This is the fixed half of a robot's wrist joint, at the end of its forearm. Take the crossing of the forearm's axis and the joint's axis, which are square to each other, as datum.

The forearm tube, 80 mm outside with a 4 mm wall, ends 54 mm from the datum. On one side of the joint's axis a reducer seats at 34 mm: flange 80 mm, pilot 58 mm, eight M4 on a 71 mm circle. The motor enters from the opposite side and seats 22 mm from the datum, on the reducer's side of it: flange 78 mm, four M4 on 69 mm. A round cover of 98 mm outside and 95 mm bore closes the motor's side, its shoulder 44 mm from the datum. The moving half turns with its face at 56 mm. Leads pass from the tube to the motor. Peak torques are 90 N·m about the forearm and 50 N·m about the joint. Expect coolant splash; 300 a year.

A barrel crossing a tube spigot, with rooms inside, is a cored casting. At 300 a year that means sand: A356, hardened at the foundry, then milled from three sides.

The barrel is 98 mm across, flush with the cover. Its room is 84 mm, so the 78 mm motor flange passes, and the wall is 7 mm. A 12 mm web carries the reducer on one face and the motor on the other. The motor's four screws fall midway between the reducer's eight.

The near face is at 54 mm, 2 mm clear of the moving half. On the far side a 94.5 mm spigot, 14 mm long, takes the cover and an O-ring. The O-ring doesn't guard the screws: all 22 tapped holes run through the wall into the rooms or the web. Their screws go in with a medium thread-locker, which also seals the threads against coolant.

A second spigot, 71.6 mm across and 35 mm long, is bonded into the tube with 0.4 mm of play, so a jig can set the axes. Six M4 screws back up the bond: 90 N·m puts 90,000 / (6 × 35.8) = 420 N on each. The 42 mm lead hole is shifted 6 mm toward the cover, which keeps it 7 mm off the motor's seat.

The model, in CadQuery:

```python
"""Wrist housing."""

import math
import cadquery as cq

M3, M4 = 3, 4
BOND = 0.4  # play of a bonded tube joint; the jig sets it true
LEAD = 0.5  # lead-in chamfer
DRAFT = 1.5
STOCK = 2.5  # on the machined faces of castings
CAST_FILLET = 2.5
SQUEEZE = 0.22  # of an O-ring's cord
NOTCH_WIDTH = 5

# reducer and motor of J5
REDUCER_FLANGE_D, REDUCER_PILOT_D, REDUCER_PILOT = 80, 58, 24
CASE_BOLTS = (71, 8, 22.5)  # diameter, count, angle of the first hole
CAN_FLANGE_D = 78
CAN_BOLTS = (69, 4, 45)

COVER_SHEET = 1.5
COVER_SPIGOT = 14
COVER_PLAY = 0.5
COVER_SCREW_Z = 5
COVER_CORD = 2.5
FOREARM_D = 80
FOREARM_WALL = 4
FOREARM_SPIGOT = 35
FOREARM_SPIGOT_D = FOREARM_D - 2 * FOREARM_WALL - BOND
WRIST_COLLAR = (82, 54)  # diameter, and its face from J5
TUBE_SCREW_SETBACK = 18
WRIST_D, WRIST_NEAR_Y, WRIST_FAR_Y, WRIST_ROOM_D, WRIST_BLEND, WRIST_PASSAGE = 98, -54, 58, 84, 4, (56, 42)
J5_OUTPUT_Y, J5_WALL = -58, 12
J5_SEAT_Y = J5_OUTPUT_Y + REDUCER_PILOT
J5_CAN_Y = J5_SEAT_Y + J5_WALL
WRIST_END_X = -WRIST_COLLAR[1] - FOREARM_SPIGOT
WRIST_SPIGOT_D = WRIST_D - 2 * COVER_SHEET - COVER_PLAY

X_AXIS = ((0, 0, 0), (1, 0, 0))
Y_AXIS = ((0, 0, 0), (0, 1, 0))


def rounded_section(points, corner, radius):
    """A closed outline with one round corner."""
    return (
        cq.Sketch()
        .polygon([*points, points[0]])
        .vertices(cq.selectors.NearestToPointSelector((*corner, 0)))
        .fillet(radius)
        .reset()
    )


def wrist_casting():
    r = WRIST_D / 2
    shoulder = (r, WRIST_NEAR_Y + 6)
    barrel = cq.Workplane("XY").placeSketch(
        rounded_section(
            [(0, WRIST_NEAR_Y), (r - 6.5 * 6 / 11, WRIST_NEAR_Y), shoulder, (r, WRIST_FAR_Y), (0, WRIST_FAR_Y)],
            shoulder,
            14,
        )
    ).revolve(360, *Y_AXIS)

    collar_r, spigot_r = WRIST_COLLAR[0] / 2, FOREARM_SPIGOT_D / 2
    collar = (
        cq.Workplane("XY")
        .polyline([
            (0, 0),
            (0, collar_r),
            (-WRIST_COLLAR[1], collar_r),
            (-WRIST_COLLAR[1], spigot_r),
            (WRIST_END_X + LEAD, spigot_r),
            (WRIST_END_X, spigot_r - LEAD),
            (WRIST_END_X, 0),
        ])
        .close()
        .revolve(360, *X_AXIS)
    )

    # The edges where two barrels meet.
    return (
        barrel.union(collar)
        .edges()
        .filter(lambda e: e.geomType() not in ("LINE", "CIRCLE"))
        .fillet(WRIST_BLEND)
    )


def wrist_core():
    """Its shoulders and ends slope, and its corners are round."""
    slope = math.tan(math.radians(2 * DRAFT))

    bore_r, room_r = REDUCER_PILOT_D / 2 - STOCK, WRIST_ROOM_D / 2
    floor = J5_CAN_Y + STOCK + 0.5
    corner = (room_r, floor + slope * (room_r - bore_r))
    room = cq.Workplane("XY").placeSketch(
        rounded_section(
            [(0, floor), (bore_r, floor), corner, (room_r, WRIST_FAR_Y), (0, WRIST_FAR_Y)],
            corner,
            CAST_FILLET,
        )
    ).revolve(360, *Y_AXIS)

    passage_r = WRIST_PASSAGE[0] / 2
    corner = (-WRIST_COLLAR[1] - slope * passage_r, passage_r)
    passage = cq.Workplane("XY").placeSketch(
        rounded_section(
            [(-WRIST_COLLAR[1], 0), corner, (WRIST_END_X, passage_r), (WRIST_END_X, 0)],
            corner,
            CAST_FILLET,
        )
    ).revolve(360, *X_AXIS)

    window = (
        cq.Workplane("YZ", origin=(-WRIST_COLLAR[1] - 4, 0, 0))
        .center(6, 0)
        .circle(WRIST_PASSAGE[1] / 2)
        .extrude(30)
    )
    return room.union(passage).union(window)


def j5_seat():
    """A stepped bore for the reducer, and the seat of the motor's can behind the wall."""
    skirt, bore, can = REDUCER_FLANGE_D / 2 + 1, REDUCER_PILOT_D / 2, CAN_FLANGE_D / 2
    return (
        cq.Workplane("XY")
        .polyline([
            (0, WRIST_NEAR_Y),
            (skirt + LEAD, WRIST_NEAR_Y),
            (skirt, WRIST_NEAR_Y + LEAD),
            (skirt, J5_SEAT_Y),
            (bore + LEAD, J5_SEAT_Y),
            (bore, J5_SEAT_Y + LEAD),
            (bore, J5_CAN_Y),
            (can, J5_CAN_Y),
            (can, J5_CAN_Y + 6),
            (0, J5_CAN_Y + 6),
        ])
        .close()
        .revolve(360, *Y_AXIS)
    )


def cover_spigot():
    """All round the spigot is cleared out; a groove round it takes an O-ring."""
    r, out = WRIST_SPIGOT_D / 2, 118 / 2
    root = (WRIST_D - 2 * COVER_SHEET) / 2 - (1 - SQUEEZE) * COVER_CORD
    land = WRIST_FAR_Y - 2
    width = round(4 * COVER_CORD / 3, 1)
    return (
        cq.Workplane("XY")
        .polyline([
            (r - LEAD, WRIST_FAR_Y),
            (r, WRIST_FAR_Y - LEAD),
            (r, land),
            (root, land),
            (root, land - width),
            (r, land - width),
            (r, WRIST_FAR_Y - COVER_SPIGOT),
            (out, WRIST_FAR_Y - COVER_SPIGOT),
            (out, WRIST_FAR_Y),
        ])
        .close()
        .revolve(360, *Y_AXIS)
    )


def wall_holes(bolts, depth):
    """Tapped holes from the reducer's seat through the wall."""
    circle, count, start = bolts
    return (
        cq.Workplane("XZ", origin=(0, J5_SEAT_Y, 0))
        .polarArray(circle / 2, start, 360, count)
        .circle(M4 / 2)
        .extrude(-depth)
    )


def make_wrist_housing():
    housing = wrist_casting().cut(wrist_core()).cut(j5_seat()).cut(cover_spigot())
    housing = housing.cut(wall_holes(CASE_BOLTS, J5_WALL + 5)).cut(wall_holes(CAN_BOLTS, J5_WALL))

    # A mastering slot. A stepped key lies in the slots of two links when their joint is at its reference
    zero = (
        cq.Workplane("XZ", origin=(0, WRIST_NEAR_Y, 0))
        .center(0, (44 + 56) / 2)
        .slot2D(56 - 44, NOTCH_WIDTH, 90)
        .extrude(-10)
    )
    housing = housing.cut(zero)

    # screws of the forearm tube, in opposite pairs
    tube = (
        cq.Workplane("XY", origin=(-WRIST_COLLAR[1] - TUBE_SCREW_SETBACK, 0, 0))
        .circle(M4 / 2)
        .extrude(50, both=True)
    )
    for angle in (0, 60, 120):
        housing = housing.cut(tube.rotate(*X_AXIS, angle))

    # screws of the cover, in opposite pairs
    cover = (
        cq.Workplane("XY", origin=(0, WRIST_FAR_Y + COVER_SCREW_Z - COVER_SPIGOT, 0))
        .circle(M3 / 2)
        .extrude(50, both=True)
    )
    for angle in (45, 135):
        housing = housing.cut(cover.rotate(*Y_AXIS, angle))
    return housing


result = make_wrist_housing()
```
